This is the corner joint of the frame that carries a robot's lidar, four to a robot and 4,000 a year.

From the joint's centre, a short beam runs inward along -x, a curved guard hoop leaves outward along +x, and a long beam runs along +z. All three are 10 x 10 mm and begin 5 mm from the centre. Their sockets taper from 6.05 to 5.85 mm over 8.2 mm. The hoop's socket also has a flat 2.05 mm from its axis, on the -z side.

An M3 screw crosses every socket 5 mm from the beam's end: along y in both beams, along z in the hoop. The beams have clearance holes only.

The hoop must not be free to turn while its screw is started. If the 1.35 kg robot is lifted by its top frame and only two corners share the load, each carries 6.6 N. Expect frequent rebuilding by pupils.

Two of the three members lie in one line, so the piece is a 10 mm cube with opposite pegs along x and a third along z. Zinc die casting gives pegs and body in one shot and holds M3 threads through repeated rebuilding. The cross holes are drilled and tapped afterwards, and the piece is chromed.

The pegs are 8 mm long and taper from 5.9 to 5.6 mm, which leaves a little play in the sockets and 0.2 mm at their floors.

A round peg would let the hoop swing until the screw missed its thread. The +x peg therefore has a flat 2 mm from its axis on the -z side. With 0.05 mm to the socket's flat, it brings the hole into line as the hoop is pushed on.

The x pegs lie in the parting plane and the z peg along the draw. Four small tapered holes lighten the +z face, hidden under the long beam.

CAD program (CadQuery, mm):

```python
"""Tee cube."""

from math import radians, tan
import cadquery as cq

GRID = 10
HALF = GRID / 2
M3 = 3
PEG_ROOT, PEG_TIP, PEG_LENGTH, PEG_FILLET = 5.9, 5.6, 8, 0.35
CUBE_DRAFT, CUBE_EDGE, CUBE_CORNER = 1.4, 0.3, 0.5
CUBE_CORE, CUBE_CORE_PITCH, CUBE_CORE_DEPTH = 2, 6.2, 5  # lightening holes under a beam's end
KEY_FLAT = 2


def lean(depth, angle):
    return depth * tan(radians(angle))


def turned(points):
    """A solid of revolution about z through (radius, z) points."""
    return cq.Workplane("XZ").polyline(points).close().revolve(360, (0, 0, 0), (0, 1, 0))


def cube_casting():
    tip, root = HALF + PEG_LENGTH, PEG_ROOT / 2 + PEG_FILLET
    peg = turned([(0, HALF - 1), (root, HALF - 1), (root, HALF - 0.1), (PEG_ROOT / 2, HALF - 0.1 + PEG_FILLET), (PEG_TIP / 2, tip - 0.4), (PEG_TIP / 2 - 0.4, tip), (0, tip)])
    plan = cq.Sketch().rect(GRID, GRID).vertices().chamfer(CUBE_CORNER)
    part = (
        cq.Workplane("XY")
        .placeSketch(plan)
        .extrude(HALF, taper=CUBE_DRAFT)
        .mirror("XY", union=True)
        .faces("<Z or >Z")
        .edges()
        .chamfer(CUBE_EDGE)
        .union(peg)
        .union(peg.rotate((0, 0, 0), (0, 1, 0), 90))
        .union(peg.rotate((0, 0, 0), (0, 1, 0), -90))
    )

    # the flat of the peg that takes an arc
    flat = cq.Workplane("XY").box(GRID, GRID, HALF, centered=(False, True, False))
    part = part.cut(flat.translate((HALF - lean(KEY_FLAT, CUBE_DRAFT), 0, -KEY_FLAT - HALF)))

    core = cq.Solid.makeCone(
        CUBE_CORE / 2,
        CUBE_CORE / 2 - lean(CUBE_CORE_DEPTH, 2.6),
        CUBE_CORE_DEPTH,
        cq.Vector(0, 0, 0),
        cq.Vector(0, 0, -1),
    )
    cores = (
        cq.Workplane("XY", origin=(0, 0, HALF))
        .rarray(CUBE_CORE_PITCH, CUBE_CORE_PITCH, 2, 2)
        .eachpoint(lambda loc: core.moved(loc))
    )
    return part.cut(cores)


casting = cube_casting()
result = (
    casting
    .cut(cq.Workplane("XZ", origin=(-GRID, 0, 0)).circle(M3 / 2).extrude(HALF, both=True))
    .cut(cq.Workplane("XY", origin=(GRID, 0, 0)).circle(M3 / 2).extrude(HALF, both=True))
    .cut(cq.Workplane("XZ", origin=(0, 0, GRID)).circle(M3 / 2).extrude(HALF, both=True))
)
```
